To tow a 200 kg cart, a delivery robot needs an eye for an upright 12 mm hitch pin. The pin stands 50 mm behind the outer face of the robot's rear wall, on its centre line, and is held about 256 mm above the ground. The wall is thin sheet between 345 and 440 mm above the ground. It has M5 threads at height 357, at the middle and 32 mm to each side, and at height 420, 14 mm to each side. Behind it hangs a body cover, with 14 mm of room above height 349; below that, the cover has an opening 96 mm wide. The cart jerks rearward with up to 300 N, outdoors. Fifty a year.

The pull acts about 100 mm below the nearest screws, so this is a bending problem. A single L in 4.76 mm aluminium 5052-H32, laser cut with one bend, carries it and stays flat enough to pass behind the cover.

The worst section is the lower screw row: 300 N x 101 mm = 30 Nm on a width of 88 mm less three 5.5 mm holes. That gives 112 MPa, against a yield of about 190 MPa. Below the row the moment falls, so the plate narrows to 44 mm at the bend. Above it the plate narrows toward the two upper screws, which hold it when the cart pushes.

The tongue's hole is 13 mm, loose on the 12 mm pin so that the cart can swing. There are 12.5 mm of metal behind it, and the end is rounded. The bend's inside radius is 7.5 mm. Tumbling removes sharp edges where people hitch the cart.

The part in FreeCAD (millimetres):

```python
"""Tow plate. It hangs from the robot's rear wall, whose outer face lies at x = 195; z is the height above the ground."""

import math

import FreeCAD as App
import Part
from FreeCAD import Vector

HEAVY = 4.76
HEAVY_BEND = 7.5
LOWER_X = (-225, 195)
TOW_Z, TOW_HALF, TOW_TONGUE = 254, [(22, 284), (44, 345, 20), (44, 366, 20), (24, 430, 8)], 264
TOW_EYE, TOW_SCREWS = (245, 0), [(-32, 357), (0, 357), (32, 357), (-14, 420), (14, 420)]
CLEAR = {2: 2.4, 2.5: 2.9, 3: 3.4, 4: 4.5, 5: 5.5, 6: 6.6}


def outline(points):
    """A closed outline; a third number rounds that corner."""
    corners = [Vector(p[0], p[1], 0) for p in points]
    starts, ends, arcs = [], [], []
    for i, p in enumerate(points):
        corner = corners[i]
        if len(p) < 3:
            starts.append(corner)
            ends.append(corner)
            arcs.append(None)
            continue
        r = p[2]
        back = (corners[i - 1] - corner).normalize()
        ahead = (corners[(i + 1) % len(corners)] - corner).normalize()
        angle = back.getAngle(ahead) / 2
        start = corner + back * (r / math.tan(angle))
        end = corner + ahead * (r / math.tan(angle))
        middle = corner + (back + ahead).normalize() * (r / math.sin(angle) - r)
        starts.append(start)
        ends.append(end)
        arcs.append(Part.Arc(start, middle, end).toShape())
    edges = []
    for i, arc in enumerate(arcs):
        if arc:
            edges.append(arc)
        edges.append(Part.LineSegment(ends[i], starts[(i + 1) % len(starts)]).toShape())
    return Part.Face(Part.Wire(edges))


def prism(face, axis, start, end):
    """An outline drawn in (y, z), (x, z) or (x, y), run along x, y or z."""
    turn, way = {
        "x": (App.Rotation(Vector(1, 1, 1), 120), Vector(1, 0, 0)),
        "y": (App.Rotation(Vector(1, 0, 0), 90), Vector(0, 1, 0)),
        "z": (App.Rotation(), Vector(0, 0, 1)),
    }[axis]
    placed = face.transformed(App.Placement(way * start, turn).toMatrix())
    return placed.extrude(way * (end - start))


def rod(d, axis, at, start, end):
    """A cylinder along x, y or z through the point at of the two other axes."""
    circle = Part.Circle(Vector(*at, 0), Vector(0, 0, 1), d / 2)
    return prism(Part.Face(Part.Wire(circle.toShape())), axis, start, end)


def left(points):
    return [(-p[0], *p[1:]) for p in points]


def drill(shape, axis, points, d, start, end):
    """Feature: plain holes."""
    return shape.cut([rod(d, axis, p, start, end) for p in points])


x, (half, neck) = LOWER_X[1], TOW_HALF[0]

# The section of the bent sheet
section = outline([
    (TOW_TONGUE, TOW_Z),
    (x, TOW_Z, HEAVY_BEND + HEAVY),
    (x, neck),
    (x + HEAVY, neck),
    (x + HEAVY, TOW_Z + HEAVY, HEAVY_BEND),
    (TOW_TONGUE, TOW_Z + HEAVY),
])
plate = prism(section, "y", -half, half)
tongue = outline([(x, -half), (TOW_TONGUE, -half, half - 3), (TOW_TONGUE, half, half - 3), (x, half)])
plate = plate.common(prism(tongue, "z", TOW_Z, neck))
plate = plate.fuse(prism(outline([*TOW_HALF, *left(TOW_HALF)[::-1]]), "x", x, x + HEAVY)).removeSplitter()
plate = drill(plate, "x", TOW_SCREWS, CLEAR[5], x, x + HEAVY)
plate = drill(plate, "z", [TOW_EYE], 13, TOW_Z, TOW_Z + HEAVY)  # for a 12 mm hitch pin

result = plate
Part.show(result)
```
